Enamel chips first at the edge of a pot's mouth, where the lid lands at every use; this part covers that edge and guides the lid. Take the top of the enamelled flange as datum. The flange is 1.26 mm thick with its enamel and 107.3 mm across; its inner edge is rounded at 1.8 mm and runs into a bore of 99.5 mm at 2 mm down. A lid skirt of 97.7 mm must pass through with about 1 mm of play, and the lid's brim, 109 mm across, rests on top. The part goes on after firing, cannot be welded there, must stay on for good without cracking the enamel, and sees steam and coffee. 50,000 a year.

A ring closed cold over the flange needs neither heat nor glue. The metal must be thin and ductile enough to roll and must not rust, which points to stainless 304, 0.4 mm thick.

The section is a channel. Its inner lip follows the rounded edge 2.3 mm down into the mouth and leaves a 98.7 mm bore, so the lid has 1 mm of play. The top is the lid's seat. The outer skirt is 109 mm across and clears the flange's fired edge by about 0.5 mm, so it drops over and does not press on the weakest enamel.

The skirt then curls inward on a 1.5 mm radius until it meets the flange's underside. The grip is on the flat faces. Finished height is 4.5 mm.

The blank is a shallow drawn cup with its centre punched out, polished before it goes on the pot.

The part in FreeCAD (millimetres):

```python
"""Rim band, closed on the pot: z = 0 is the pot's base, and the top of the enamelled flange lies at z = 176.23."""

from math import asin, cos, pi, sin
import FreeCAD as App
import Part
from FreeCAD import Vector

BODY_T = 0.8
ENAMEL_T = 0.23  # on each face; it is not drawn, and the fits leave room for it
RIM_Z = 176
BAND_R, BAND_H, BAND_CORNER = 54.5, 4.5, 1.2
BAND_T, BAND_CURL_R = 0.4, 1.5
MOUTH_R, BAND_LIP_H, BAND_LIP_R = 49.35, 2.3, 2.2  # its lip lies on the enamel and guides the lid
LID_Z = RIM_Z + ENAMEL_T + BAND_T

curl_z, enamel_z = LID_Z - BAND_H + BAND_CURL_R, RIM_Z - BODY_T - ENAMEL_T
curl_x = BAND_R - BAND_CURL_R
curl_end = pi - asin((enamel_z - curl_z) / BAND_CURL_R) - 2 * pi  # clockwise, under the curl
inner_curl_r = BAND_CURL_R - BAND_T


def arc(x, z, r, start, end):
    """Arc in the XZ plane about (x, z), from one angle to the other."""
    angles = (start, (start + end) / 2, end)
    return Part.Arc(*[Vector(x + r * cos(a), 0, z + r * sin(a)) for a in angles])


lip_x, lip_z = MOUTH_R + BAND_LIP_R, LID_Z - BAND_LIP_R
corner_x, corner_z = BAND_R - BAND_CORNER, LID_Z - BAND_CORNER

# the outside, from the lip to the end of the curl
lip_start = Vector(MOUTH_R, 0, LID_Z - BAND_LIP_H)
lip = arc(lip_x, lip_z, BAND_LIP_R, pi, pi / 2)
corner = arc(corner_x, corner_z, BAND_CORNER, pi / 2, 0)
curl = arc(curl_x, curl_z, BAND_CURL_R, 0, curl_end)

# the inside, back to the lip
inner_curl = arc(curl_x, curl_z, inner_curl_r, curl_end, 0)
inner_corner = arc(corner_x, corner_z, BAND_CORNER - BAND_T, 0, pi / 2)
inner_lip = arc(lip_x, lip_z, BAND_LIP_R - BAND_T, pi / 2, pi)
lip_end = Vector(MOUTH_R + BAND_T, 0, LID_Z - BAND_LIP_H)

profile = [
    Part.LineSegment(lip_start, lip.StartPoint),
    lip,
    Part.LineSegment(lip.EndPoint, corner.StartPoint),
    corner,
    Part.LineSegment(corner.EndPoint, curl.StartPoint),
    curl,
    Part.LineSegment(curl.EndPoint, inner_curl.StartPoint),
    inner_curl,
    Part.LineSegment(inner_curl.EndPoint, inner_corner.StartPoint),
    inner_corner,
    Part.LineSegment(inner_corner.EndPoint, inner_lip.StartPoint),
    inner_lip,
    Part.LineSegment(inner_lip.EndPoint, lip_end),
    Part.LineSegment(lip_end, lip_start),
]
face = Part.Face(Part.Wire([curve.toShape() for curve in profile]))

result = face.revolve(Vector(0, 0, 0), Vector(0, 0, 1), 360)
Part.show(result)
```
